This piece ties the front right arm of a folding quadcopter to the box frame round its battery. Datum: x right and y aft from the aircraft's centre, z up from the ground, in mm. Right is throughout as seen by someone who faces the nose.

1. The arm's level axis runs forward and right at 45° through S (165.1, -160.1, 336).
2. The arm ends in a 27 mm spigot, 100 inward of S. Its end wall has a 14 mm hole for leads, and three M2.5 screws and a 3 mm dowel on a 19 mm circle. The dowel is on the rear side, 15° below level; the screws are 60, 180 and 300° from it.
3. The side wall's outer face is x = 81.5 and its front end y = -114.5, with 4 mm pins at y = -109.5, z = 312 and 360.
4. The cross frame's front face is y = -120.5 and its right end x = 77, with 4 mm pins at x = 72.5 and the same heights.
5. The rotor lifts 75 N, 335 outward of S.
6. Quantity: 150 a year.

The rotor's 75 N acts 413 mm from the mouth of a socket 22 mm deep, which makes 31 N m. Two cleats, 48 mm apart in height, turn this into 31 / 0.048 = 645 N at each level. The arm lies at 45°, so frame pin and wall pin share it at about 457 N each. That is 36 MPa of shear in a 4 mm pin, and the glued faces help.

The socket has a 27.1 mm bore for the glue, a 2.2 mm wall and a 4 mm floor. The floor is tapped for the three screws, and its 14 mm hole lets the leads through. Ribs 4 mm thick join the socket to the cleats, which are 9 mm high, and hollows are rounded to 3.2 mm for the cutter.

Socket, cleats and two square faces must agree with one another, so the piece is milled from a block of 7075-T6 in four set-ups. It is anodised for bonding.

The model, in build123d:

```python
"""Front right corner. Its origin is S, the end of the arm's stub: x outward along the arm, y aft and right across it, z up."""

from math import cos, dist, radians, sin, sqrt
from build123d import *

ROTOR_X, ROTOR_Y = 402, 397
ARM_Z = (336, 373)  # the rear arms stand higher, so that they fold over the front ones
ARM_REACH = 335  # from the end of a stub to the rotor axis, at 45 degrees
STUB_X, STUB_Y = ROTOR_X - ARM_REACH / sqrt(2), ROTOR_Y - ARM_REACH / sqrt(2)
FOLD_ROLL = (15, 0)  # the front arms swing down as they fold
CORNERS = [(1, -1), (-1, -1), (1, 1), (-1, 1)]  # arms 1 to 4
GLUE = 0.1  # on the diameter of a bonded tube
STUB_D = 32
BAY_X = 80
PLATE_T = 1.5
FRAME_Y = 119
CORNER_D, CORNER_MOUTH, CORNER_FLOOR_T, CORNER_RIB, CORNER_FILLET = 31.5, -78, 4, 4, 4
CLEAT_ZS, CLEAT_H, CLEAT_FROM = ((-24, 24), (-28, 14)), 9, 17  # a corner's two cleats: over the arm's axis, height, and how far beside the axis they begin
CLEAT_X, CLEAT_T, CLEAT_PIN = 68, 6, (72.5, 109.5)  # on the frame's outer face; x of the pin in the frame, y of the one in the side wall
FRAME_PIN_D = 4
SPIGOT_D = 27
SPIGOT_L = 100
SPIGOT_END_BORE = 14
ROOT_SCREW_D = 2.5
ROOT_CIRCLE = 19
ROOT_DOWEL, *ROOT_SCREWS = [(ROOT_CIRCLE / 2 * cos(radians(a)), ROOT_CIRCLE / 2 * sin(radians(a))) for a in (0, 60, 180, 300)]
LUG_FILLET = 3.2
CORNER_IN = [(SPIGOT_END_BORE / 2, -SPIGOT_L - CORNER_FLOOR_T, 0.4), (SPIGOT_END_BORE / 2, -SPIGOT_L), ((SPIGOT_D + GLUE) / 2, -SPIGOT_L),
             ((SPIGOT_D + GLUE) / 2, CORNER_MOUTH, 0.6)]
HANGING = (Align.CENTER, Align.CENTER, Align.MAX)


def plane_x(x):
    """Sketch plane at x: u is y, v is z, and it looks toward +x."""
    return Plane.YZ.offset(x)


def chamfered(points):
    """An outline in which each (radius, z, chamfer) is replaced by the two ends of its chamfer."""
    out = []
    for before, point, after in zip([points[-1], *points], points, [*points[1:], points[0]]):
        toward = lambda other: tuple(a + (b - a) * point[2] / dist(point[:2], other[:2]) for a, b in zip(point[:2], other))
        out += [toward(before), toward(after)] if len(point) > 2 else [point]
    return out


def half_section(outside, inside=None):
    """The half section of a turned piece about Z."""
    inside = inside or [(0, outside[0][1]), (0, outside[-1][1])]
    return Plane.XZ * Face(Wire.make_polygon(chamfered([*outside, *inside[::-1]])))


def bore_section(inside):
    """The half section of what a through bore takes away, with the chamfers at its mouths."""
    rim = lambda point: (point[0] + 1, point[1])
    return half_section(chamfered([rim(inside[0]), *inside, rim(inside[-1])])[1:-1])


def arm_frame(sx, sy):
    """At the end of a stub: x along the arm, z up."""
    return Location(Plane((sx * STUB_X, sy * STUB_Y, ARM_Z[sy > 0]), x_dir=(sx, sy, 0), z_dir=(0, 0, 1)))


ALONG_X = Location(Plane.YZ)
CLEATS = [[(sx, sy, ARM_Z[sy > 0] + z) for z in CLEAT_ZS[sy > 0]] for sx, sy in CORNERS]
FRAME_SEATS = [Pos(sx * CLEAT_PIN[0], sy * FRAME_Y, z) * Rot(90 * sy, 0, 0) for pair in CLEATS for sx, sy, z in pair]
WALL_SEATS = [Pos(sx * BAY_X, sy * CLEAT_PIN[1], z) * Rot(0, -90 * sx, 0) for pair in CLEATS for sx, sy, z in pair]


def root_places(side):
    """The holes for a root's screws and its dowel in a right-hand corner, as (y, z) across the arm."""
    roll = Rot(0, 0, 90 + side * (90 + FOLD_ROLL[side > 0]))
    return [tuple((roll * Pos(*place)).position)[:2] for place in (*ROOT_SCREWS, ROOT_DOWEL)]


def corner_section(side):
    """The socket and the two ribbed cleats of a right-hand corner, across the arm."""
    with BuildSketch() as section:
        Circle(CORNER_D / 2)
        for z in CLEAT_ZS[side > 0]:
            start = Vector(side * (CLEAT_FROM + CLEAT_H / 2), z)
            SlotCenterPoint(start + Vector(side * CLEAT_FROM, 0), start, CLEAT_H)
            SlotCenterPoint(start / 2, start, CORNER_RIB)
        offset(amount=LUG_FILLET)
        offset(amount=-LUG_FILLET)
    return section.sketch


side = -1

to_arm, outer, back = arm_frame(1, side).inverse(), BAY_X + PLATE_T, FRAME_Y + PLATE_T
*screws, dowel = root_places(side)
with BuildPart() as corner:
    with BuildSketch(plane_x(CORNER_MOUTH)):
        add(corner_section(side))
    extrude(amount=CORNER_IN[0][1] - CORNER_MOUTH)
    with BuildSketch(Plane(to_arm * Pos(0, 0, ARM_Z[side > 0]))) as plan:
        outline = [(outer, 0), (STUB_X, 0), (STUB_X, back + CLEAT_T), (CLEAT_X, back + CLEAT_T), (CLEAT_X, back), (outer, back)]
        Polygon(*[(x, side * y) for x, y in outline[::side]], align=None)
        fillet(plan.vertices().sort_by_distance((outer, side * back))[0], CORNER_FILLET)
    extrude(amount=2 * STUB_D, both=True, mode=Mode.INTERSECT)
    revolve(ALONG_X * bore_section(CORNER_IN), Axis.X, mode=Mode.SUBTRACT)
    with Locations(plane_x(-SPIGOT_L)):
        with Locations(screws):
            Hole(ROOT_SCREW_D / 2, CORNER_FLOOR_T + 1)  # M2.5
        with Locations(dowel):
            Hole(1.49, CORNER_FLOOR_T + 1)
    with Locations([to_arm * seat for seat in FRAME_SEATS + WALL_SEATS if seat.position.X > 0 and seat.position.Y * side > 0]):
        Cylinder(FRAME_PIN_D / 2 - 0.01, PLATE_T + 2 * CLEAT_T, align=HANGING, mode=Mode.SUBTRACT)

result = corner.part
```
